- The middle member of a watch clasp that folds like a Z; it joins an inner leaf to the cover.
- Datum: the fold pin's axis. Shut, the cover's pivot lies 19.8 mm along and 5.2 mm down towards the wrist.
- Fold pin: 1.5 mm, held in the inner leaf's fork, which is 9.4 mm wide and open for 1.9 mm from the pin.
- Cover pivot: a 1.5 mm bar between walls 19 mm apart.
- Shut, the inner leaf lies on the wrist side, 1.9 mm from the pivot's axis.
- Opens through 270 degrees.
- Open, it bears the bracelet's pull of 100 N from pin to pin.
- Sweat; 50,000 a year.

Strip does this job best: both eyes can be curled from it, and the leaf stays thin when folded. I use 0.7 mm stainless 304.

One end is a tongue 9.2 mm wide that turns in the fork. The other is a knuckle 18.8 mm wide, which steadies the cover between its walls. Both eyes are 1.6 mm, free on 1.5 mm pins, and their outside radius of 1.5 mm clears the inner leaf by 0.4 mm. Between them the strip bows at about 30 mm radius, with short straights at the ends, and passes outside the pins to leave room for the inner leaf.

The pull tries to straighten it. The root of the tongue is weakest: 100 × 1.6 / (9.2 × 0.7² / 6) + 16 = 229 MPa. Annealed strip yields at about 230 MPa and would have no margin, so it is half hard. A progressive die trims and curls it, and a last stroke bows it.

The model, in FreeCAD:

```python
"""Folding leaf."""

import math

import FreeCAD as App
import Part
from FreeCAD import Vector

THROUGH = 10
SIDE_PLAY = 0.1
CENTRE_W = 9.2
COVER_W = 19
LEAF_T = 0.7
LEAF_LEG = 2.7
CURL = 280
FOLD_EYE = 1.6
INSIDE_W = COVER_W - 2 * SIDE_PLAY
FORK_DEPTH = 1.9
FOLDING_BOW = (LEAF_LEG, 30, 29.5)
FOLDING_LEAF = (FOLDING_BOW, INSIDE_W, FOLD_EYE)


def polar(centre, radius, angle):
    """The point at an angle on a circle."""
    a = math.radians(angle)
    return centre + Vector(0, radius * math.cos(a), radius * math.sin(a))


def arc(centre, radius, start, end):
    """The edge from one angle to another on a circle."""
    return Part.Arc(
        polar(centre, radius, start),
        polar(centre, radius, (start + end) / 2),
        polar(centre, radius, end),
    ).toShape()


def leaf(bow, width, eye_d):
    """A strip bowed to the wrist, with a curl at each end; the first, about the origin, is a tongue."""
    straight, radius, angle = bow
    inner, outer = eye_d / 2, eye_d / 2 + LEAF_T
    end = 90 - angle  # direction square to the far leg
    eye = Vector(-width / 2, 0, 0)
    bow_centre = Vector(-width / 2, straight, -radius)
    far_eye = polar(polar(bow_centre, radius, end), LEAF_LEG, -angle)

    profile = Part.Wire([
        # outer face
        arc(eye, outer, 90 + CURL, 90),
        Part.makeLine(polar(eye, outer, 90), polar(bow_centre, radius + outer, 90)),
        arc(bow_centre, radius + outer, 90, end),
        Part.makeLine(polar(bow_centre, radius + outer, end), polar(far_eye, outer, end)),
        arc(far_eye, outer, end, end - CURL),
        Part.makeLine(polar(far_eye, outer, end - CURL), polar(far_eye, inner, end - CURL)),
        # inner face
        arc(far_eye, inner, end - CURL, end),
        Part.makeLine(polar(far_eye, inner, end), polar(bow_centre, radius + inner, end)),
        arc(bow_centre, radius + inner, end, 90),
        Part.makeLine(polar(bow_centre, radius + inner, 90), polar(eye, inner, 90)),
        arc(eye, inner, 90, 90 + CURL),
        Part.makeLine(polar(eye, inner, 90 + CURL), polar(eye, outer, 90 + CURL)),
    ])
    strip = Part.Face(profile).extrude(Vector(width, 0, 0))
    notches = [
        Part.makeBox(THROUGH, 2 * FORK_DEPTH, THROUGH, Vector(x, -FORK_DEPTH, -THROUGH / 2))
        for x in (-CENTRE_W / 2 - THROUGH, CENTRE_W / 2)
    ]
    return strip.cut(notches)


result = leaf(*FOLDING_LEAF)
Part.show(result)
```
